Each side of an inversion table's bed turns on a shoulder screw, put in from outside through a bearing in the leg. This part anchors the screw in the bed's arm.

Distances are inboard from the bearing's centre:
- Arm: round tube, 30 mm diameter, centred at 70 mm and square to the axle. Nothing may stand out beyond its inboard side at 85 mm, where the user's hips are.
- Bearing faces: 23.5 mm to each side of centre. Neither the screw's head nor this part may clamp them.
- Screw: ISO 7379, shoulder 16 × 60 mm, M12 thread reaching 18 mm beyond the shoulder.
- Load: 667 N across the axle at the bearing's centre, from any direction as the bed turns.
- Must be weldable to the arm. 20,000 a year.

A solid boss through both walls of the arm holds the screw far better than a nut on a thin tube. It is a 22 mm bar, 60 mm long: 30 mm in the arm, flush on the hips' side, and 30 mm toward the bearing.

A 16.1 mm counterbore, 10 mm deep, supports the shoulder and puts its seat 35 mm from the bearing's centre. With a 60 mm shoulder, both the boss's face and the screw's head then stand 25 mm from centre, 1.5 mm clear of the bearing on each side.

The M12 thread runs 22 mm beyond the counterbore, with a 10.2 mm drill hole 6 mm deeper.

At the arm's face the load bends the boss with 667 N × 55 mm = 37 Nm. The threaded section there has about 950 mm³, so the stress is 39 MPa. S355 carries that easily and welds well. Counterbore, hole and thread are cut in one chucking, so they share an axis.

The model, in OpenSCAD:

```openscad
// Axle boss. Its face toward the bearing is at z = 0, 25 mm inboard from the bearing's centre; z points to the bearing.

$fn = 96;

AXLE_THREAD = 22;
AXLE_PILOT = [16.1, 10];
BOSS_D = 22;
BOSS_L = 60;
CHAMFER = 0.5;
eps = 0.01;

module boss() {
    rotate_extrude()
        polygon([
            [0, -BOSS_L],
            [BOSS_D / 2, -BOSS_L],
            [BOSS_D / 2, -CHAMFER],
            [BOSS_D / 2 - CHAMFER, 0],
            [0, 0]
        ]);
}

module hole(d, depth) {
    translate([0, 0, -depth])
        cylinder(d = d, h = depth + eps);
}

difference() {
    boss();
    hole(AXLE_PILOT[0], AXLE_PILOT[1]);  // leads the axle's shoulder
    hole(12, AXLE_PILOT[1] + AXLE_THREAD);  // M12
    hole(10.2, AXLE_PILOT[1] + AXLE_THREAD + 6);
}
```
